In a DIN rail cutter, two links pull on one end of this part and its other end presses the cutting die down. The datum is the centre of its own pivot, an 8 mm pin between two stands 6.3 mm apart.

- Links: 2.5 mm thick, one on each side, on an 8 mm pin 39.5 mm behind and 25.5 mm below the datum.
- Die: flat top edge, touched 30.5 mm ahead and 4.7 mm below. This edge ends 17 mm ahead of the datum.
- From this position the part turns 7° nose-up, while the die tilts 2.7° up with it, and 11.5° nose-down.
- Worst load, with the die blocked: 7.7 kN at the nose and about 11 kN on the pivot.
- The nose slides on the die under grease.
- 1,500 a year.

Contact at the nose settles the material. With a 7.5 mm nose radius and 5.8 mm of width, 7.7 kN gives about 2,500 MPa. That calls for hardened steel, so I use 42CrMo4 at about 54 HRC. It is cut from plate by laser and hardened. Afterwards its faces are ground to 5.8 mm, and its two bores and the nose are ground too: a raw laser-cut edge is rough and slightly out of square, and would not bear on the die over its full width. The 5.8 mm thickness leaves 0.25 mm on each side between the stands.

Behind the nose the underside rises at 12.5°. When open, rocker and die close up on each other by 9.7°, so a flat underside would hit the die's rear corner. This throat is the weakest section, about 14 mm high: 7,700 × 17.5 / (5.8 × 14² / 6) gives roughly 700 MPa, well within the hardened steel. Its corners have a 4 mm radius.

The hub has a 14.5 mm radius over its top and the tail 10 mm. The thinnest metal beside the holes is about 8.4 mm at the hub, toward the throat, and 6 mm at the tail.

The model, in CadQuery:

```python
"""Rocker."""

from math import dist
import cadquery as cq

DIE_Z = 45
FIXED, MOVING = 1, -1  # the cutter's two dies; the rocker presses the moving one
DIE_H = {FIXED: 40, MOVING: 40.8}
ROCKER_AT = (126, 90.5)
TAIL_AT = (165.5, 65)
NOSE_X = 95.5
PIN_D = 8
ROCKER_T, NOSE_R, HUB_R, TAIL_R, THROAT = 5.8, 7.5, 14.5, 10, (-13, -1)
BELLY, BELLY_R = (-8, -13), 4  # the rocker's underside
NOSE = (NOSE_X - ROCKER_AT[0], DIE_Z + DIE_H[MOVING] + NOSE_R - ROCKER_AT[1])
TAIL = (TAIL_AT[0] - ROCKER_AT[0], TAIL_AT[1] - ROCKER_AT[1])


def tangent(a, radius_a, b, radius_b):
    """The ends of the line that touches two circles, on the left of the way from a to b."""
    along = (cq.Vector(b) - cq.Vector(a)).normalized()
    lean = (radius_a - radius_b) / dist(a, b)
    out = along * lean + cq.Vector(-along.y, along.x) * (1 - lean ** 2) ** 0.5
    return (
        (a[0] + out.x * radius_a, a[1] + out.y * radius_a),
        (b[0] + out.x * radius_b, b[1] + out.y * radius_b),
    )


hub = (0, 0)
jaw = tangent(THROAT, 0, NOSE, NOSE_R)
brow = tangent(NOSE, NOSE_R, hub, HUB_R)
back = tangent(hub, HUB_R, TAIL, TAIL_R)
belly = tangent(TAIL, TAIL_R, BELLY, 0)

rocker = (
    cq.Workplane("XY")
    .moveTo(*THROAT)
    .lineTo(*jaw[1])
    .tangentArcPoint(brow[0], relative=False)
    .lineTo(*brow[1])
    .tangentArcPoint(back[0], relative=False)
    .lineTo(*back[1])
    .tangentArcPoint(belly[0], relative=False)
    .lineTo(*BELLY)
    .close()
    .extrude(ROCKER_T / 2, both=True)
)

# the upright edges at the throat and the belly
rocker = rocker.edges(
    cq.selectors.BoxSelector(
        (THROAT[0] - 1, BELLY[1] - 1, -1), (BELLY[0] + 1, THROAT[1] + 1, 1)
    )
).fillet(BELLY_R)

rocker = (
    rocker.faces(">Z")
    .workplane(origin=(0, 0, 0))
    .pushPoints([hub, TAIL])
    .hole(PIN_D)
)

result = rocker
```
